A sprung castor needs a plate between its wheel unit and its suspension. The datum is the axis of the vertical guide pillar.

Above the plate: the pillar, 40 mm in diameter with a 36 mm spigot at its foot, and a coil spring of 82 mm outside diameter that presses down on the plate. Below: the castor's top plate, 84 x 100 mm, with M8 threads at 30 mm to each side and 38 mm fore and aft. Two M12 bolts hang from the chassis 72 mm to each side, with 30 mm washers under your plate. They stop it turning and hold the spring when the wheel is off the floor.

The spring pushes with 2.75 kN, rising to 3.5 kN over 15 mm of travel. A circle of 100 mm radius is free. One per truck, 300 a year.

With the wheel hanging free, the two bolts hold up the ends of the plate while the spring pushes down in the middle. Ignoring the spring's spread, that is 1375 N x 72 mm = 99 N m. Across the pillar hole 68 mm of width is left. In 12 mm plate the stress is 99 000 / 1627 = 61 MPa, so S235 will do.

The plate is laser cut, 184 x 104 mm, narrowing toward the bolts so that its corners stay inside the free circle.

The pillar hole is 36.2 mm, for a spigot welded from below. The M12 bolts get 15 mm holes, loose enough not to bind as the plate rises and close enough to keep the castor square. Four 9 mm holes take the castor's screws from above, where their heads just clear the spring.

CAD program (build123d, mm):

```python
"""Castor carrier. The two drop bolts pass loosely: they keep it from turning, wind the spring's whole preload on and off, and hold it with the truck level."""

import math
from build123d import *

X = Vector(1, 0, 0)
Z = Vector(0, 0, 1)
SIDES = (-1, 1)  # to either side of the pillar's axis, along x or y
CLEAR = {3: 3.4, 4: 4.5, 5: 5.5, 6: 6.6, 8: 9, 10: 11, 12: 13.5}
CASTOR_BOLTS = [(i * 30, j * 38) for i in SIDES for j in SIDES]
CARRIER_T = 12
PILLAR_SPIGOT = 36
DROP_X = 72
DROP_HOLE = 15


def along(way, *point):
    """A place whose z points along way; its x points up if way is level."""
    return Plane(point, x_dir=X if abs(way.Z) > 0.9 else (Z - way * way.Z), z_dir=way).location


def mirrored(half):
    """A whole outline from its right half."""
    return [*half, *((-p[0], *p[1:]) for p in reversed(half))]


def outline(points, mode=Mode.ADD):
    """A polygon in the open sketch. A third number rounds that corner, or chamfers it if negative."""
    corners, spots = [], [Vector(*p[:2]) for p in points]
    for k, p in enumerate(points):
        here, size = spots[k], p[2] if len(p) > 2 else 0
        back, on = (spots[k - 1] - here).normalized(), (spots[(k + 1) % len(spots)] - here).normalized()
        half = math.radians(back.get_angle(on)) / 2
        run = size / math.tan(half) if size > 0 else -size
        crest = here + (back + on).normalized() * (size / math.sin(half) - size) if size > 0 else None
        corners.append((here + back * run, crest, here + on * run))
    edges = []
    for (start, crest, end), after in zip(corners, corners[1:] + corners[:1]):
        if crest is not None:
            edges.append(Edge.make_three_point_arc(start, crest, end))
        for a, b in ([(start, end)] if crest is None else []) + [(end, after[0])]:
            if (b - a).length > 1e-6:
                edges.append(Edge.make_line(a, b))
    add(Face(Wire(edges)), mode=mode)


def circles(d, points, mode=Mode.SUBTRACT):
    with Locations(*points):
        Circle(d / 2, mode=mode)


def cut_holes(section, way, points):
    tool = Solid.revolve(Face(Wire.make_polygon([(r, 0, z) for r, z in section])), 360, Axis.Z)
    add([along(way, *p) * tool for p in points], mode=Mode.SUBTRACT)


def drill(d, way, points, depth, mouth=0, counterbore=None, blind=False):
    """Holes from points along way. mouth: diameter of a 90 degree countersink; counterbore: diameter and depth."""
    r = d / 2
    entry = [(mouth / 2, 0), (r, mouth / 2 - r)] if mouth else [(r, 0)]
    if counterbore:
        entry = [(counterbore[0] / 2, 0), (counterbore[0] / 2, counterbore[1]), (r, counterbore[1])]
    cut_holes([(0, 0), *entry, (r, depth), (0, depth + blind * r / math.tan(math.radians(59)))], way, points)


def at_z(points, z):
    return [(x, y, z) for x, y in points]


with BuildPart() as carrier:
    with BuildSketch():
        outline(mirrored([(44, -52, 14), (DROP_X + 20, -22, 14), (DROP_X + 20, 22, 14), (44, 52, 14)]))
        circles(PILLAR_SPIGOT + 0.2, [(0, 0)])
        circles(DROP_HOLE, [(s * DROP_X, 0) for s in SIDES])
    extrude(amount=CARRIER_T)
    drill(CLEAR[8], -Z, at_z(CASTOR_BOLTS, CARRIER_T), CARRIER_T)

result = carrier.part
```
